Two of these handles sit low on the front of a 180 kg bench machine, and two people draw it forward by them. A third lifts the machine's separate pump box, which weighs about 6 kg.

- Fixed from behind by two M4 screws, 102 mm apart, which reach 8.5 mm into the handle.
- Pull: 300 N on each front handle, square to the panel.
- On the pump box, a round gauge, 54 mm across and 3 mm high, sits midway between the feet.
- Room for four fingers, without sharp edges.
- Handled daily in a workshop, with no coat that can chip.
- 600 a year.

A bent rod gives a smooth grip with no joints, and stainless 304 needs only polishing.

With the 300 N at the middle of a 102 mm span, an 8 mm rod sees 300 x 102 / 4 / 50.3 = 152 MPa, below the steel's yield of about 205 MPa. A 6 mm rod would see 360 MPa and bend.

The rod's centreline stands 34 mm out, which leaves 30 mm for the fingers and 27 mm over the gauge. Between the legs there are 94 mm. The bends have a 14 mm radius, so each leg keeps 20 mm of straight rod. The M4 thread, 10 mm deep with its drill point at 12, stays within that and takes the whole screw.

The part in CadQuery (millimetres):

```python
"""Handle."""

import cadquery as cq

SIDES = (-1, 1)
PITCH = {2: 0.4, 3: 0.5, 4: 0.7, 5: 0.8, 6: 1.0, 8: 1.25}
HANDLE_D, HANDLE_SPAN, HANDLE_H, HANDLE_R, HANDLE_TAP = 8, 102, 34, 14, 10


def holes(d, spots, depth):
    return cq.Workplane("XY").pushPoints(spots).circle(d / 2).extrude(depth)


def tapped(body, m, spots, depth):
    """Blind threads; the tap drill goes three pitches deeper."""
    body = body.cut(holes(m, spots, depth))
    return body.cut(holes(round(m - PITCH[m] + 0.01, 1), spots, depth + 3 * PITCH[m]))


path = (
    cq.Workplane("XZ")
    .moveTo(-HANDLE_SPAN / 2, 0)
    .lineTo(-HANDLE_SPAN / 2, HANDLE_H - HANDLE_R)
    .tangentArcPoint((-HANDLE_SPAN / 2 + HANDLE_R, HANDLE_H), relative=False)
    .lineTo(HANDLE_SPAN / 2 - HANDLE_R, HANDLE_H)
    .tangentArcPoint((HANDLE_SPAN / 2, HANDLE_H - HANDLE_R), relative=False)
    .lineTo(HANDLE_SPAN / 2, 0)
    .wire()
)
handle = (
    cq.Workplane("XY", origin=(-HANDLE_SPAN / 2, 0, 0))
    .circle(HANDLE_D / 2)
    .sweep(path)
)
handle = tapped(handle, 4, [(s * HANDLE_SPAN / 2, 0) for s in SIDES], HANDLE_TAP)

result = handle
```
